- Carries a junction box and a hand oil pump behind a cover on a router's moving bridge. Their leads and tubes run down inside it.
- Datum: top of the carriage, post centre line.
- Fixed by four M6 screws, 50 mm apart across, at 90 and 123 mm up, on spacers 46 mm long. The cover's back lies 44.5 mm in front of the post's front face, and must lift off without moving the post.
- Pump: two M5 screws 70 mm apart at 162 mm up; its outlets need a 40 mm opening there.
- Box, 130 mm wide, centred 538 mm up: four M4 screws 64 mm apart, at 423 and 493 mm; a cable entry for a 50 mm hole at 456 mm.
- At the end of travel the post passes over a fixed hood 52 mm up. Leave 25 mm for a finger.
- Load: about 2 kg, and a 100 N push at the box's middle.
- Damp. 60 a year.

A push on the box bends the post where the pump's opening weakens it: 100 N x 376 mm = 38 N m. A flat 3 mm strip would see over 400 MPa there and fold. With two flanges the same sheet sees about 14 MPa.

So the post is a channel in 3 mm S235, laser cut, bent twice and powder coated. It is 110 mm wide, room for the 70 mm pump pattern. The flanges are 43 mm deep and point toward the cover. They end 4.5 mm short of it, so the cover still lifts off, and they hide the leads between them.

The foot starts 77 mm up, 25 mm above the hood. The top ends at 510 mm, just past the box's upper screws; the box stands on above it. Pump and box sit on the outer face, where a hand reaches them, and their openings lead straight into the channel.

The model, in build123d:

```python
"""Box post. Stands behind the left cover, and carries the junction box and the oil pump; their leads run down inside it."""

from build123d import *

FRONT = (0, -1, 0)
UP = (0, 0, 1)


def row(count, pitch, middle=0):
    return [middle + (k - (count - 1) / 2) * pitch for k in range(count)]


def grid(xs, ys, zs):
    """Every combination of the coordinates, each a number or a list."""
    xs, ys, zs = (v if isinstance(v, (list, tuple)) else [v] for v in (xs, ys, zs))
    return [(x, y, z) for x in xs for y in ys for z in zs]


CLEAR = {3: 3.4, 4: 4.5, 5: 5.5, 6: 6.6, 8: 9, 10: 11, 12: 13.5}
WALL_TOP = 815
GUIDE_H = 40
DECK_T = 20
SEAT_T = 15
SEAT_TOP = WALL_TOP + SEAT_T
DECK_TOP = SEAT_TOP + GUIDE_H + DECK_T
BOX_Z = 1428
BOX_POST_W, BOX_POST_FLANGE, BOX_POST_T, BOX_POST_ZS = 110, 43, 3, (77, 510)  # heights from the carriage; it passes 25 mm over the rear hood
BOX_POST_SCREWS = grid(row(2, 50), 0, (90, 123))
BOX_SCREWS = grid(row(2, 64), 0, (-115, -45))
BOX_HOLE_Z = -82
BOX_HOLE_D = 50
PUMP_Z = 162
PUMP_SCREWS = grid(row(2, 70), 0, 0)
PUMP_HOLE_D = 40


def boss(points, way, d, length, mode=Mode.ADD):
    with Locations(*[Plane(p, z_dir=way) for p in points]):
        Cylinder(d / 2, length, align=(Align.CENTER, Align.CENTER, Align.MIN), mode=mode)


def drill(points, way, d, depth):
    boss(points, way, d, depth, Mode.SUBTRACT)


def outline(plane, corners):
    """A closed sketch through corners (u, v) or (u, v, radius)."""
    with BuildSketch(plane) as sketch:
        Polygon(*[c[:2] for c in corners], align=None)
        for u, v, radius in (c for c in corners if len(c) == 3):
            fillet(sketch.vertices().sort_by_distance((u, v, 0))[0], radius)
    return sketch.sketch


def mirrored(half):
    """A symmetric outline from its right half."""
    return half + [(-c[0], *c[1:]) for c in half[::-1]]


def bent(plane, line, t, radius=None):
    """The section of a folded sheet: one face follows line, and the metal lies to its left."""
    radius, ways = radius or t, [(Vector(b) - Vector(a)).normalized() for a, b in zip(line, line[1:])]
    near, far = [], []
    for point, a, b in zip(line, ways[:1] + ways, ways + ways[-1:]):
        shift = Vector(-a.Y - b.Y, a.X + b.X) * (t / (1 + a.dot(b)))
        turn = a.cross(b).Z
        radii = [(), ()] if abs(turn) < 1e-9 else [(radius + t,), (radius,)][:: 1 if turn > 0 else -1]
        near.append((*point, *radii[0]))
        far.append((point[0] + shift.X, point[1] + shift.Y, *radii[1]))
    return outline(plane, near + far[::-1])


def shifted(points, x=0, y=0, z=0):
    return [(p[0] + x, p[1] + y, p[2] + z) for p in points]


half, (low, high) = BOX_POST_W / 2, BOX_POST_ZS
with BuildPart() as post:
    extrude(bent(Plane.XY.offset(low), mirrored([(half, -BOX_POST_FLANGE), (half, 0)]), BOX_POST_T), high - low, UP)
    drill(BOX_POST_SCREWS, FRONT, CLEAR[6], BOX_POST_T)
    drill(shifted(BOX_SCREWS, z=BOX_Z - DECK_TOP), FRONT, CLEAR[4], BOX_POST_T)
    drill([(0, 0, BOX_Z + BOX_HOLE_Z - DECK_TOP)], FRONT, BOX_HOLE_D, BOX_POST_T)
    drill(shifted(PUMP_SCREWS, z=PUMP_Z), FRONT, CLEAR[5], BOX_POST_T)
    drill([(0, 0, PUMP_Z)], FRONT, PUMP_HOLE_D, BOX_POST_T)

result = post.part
```
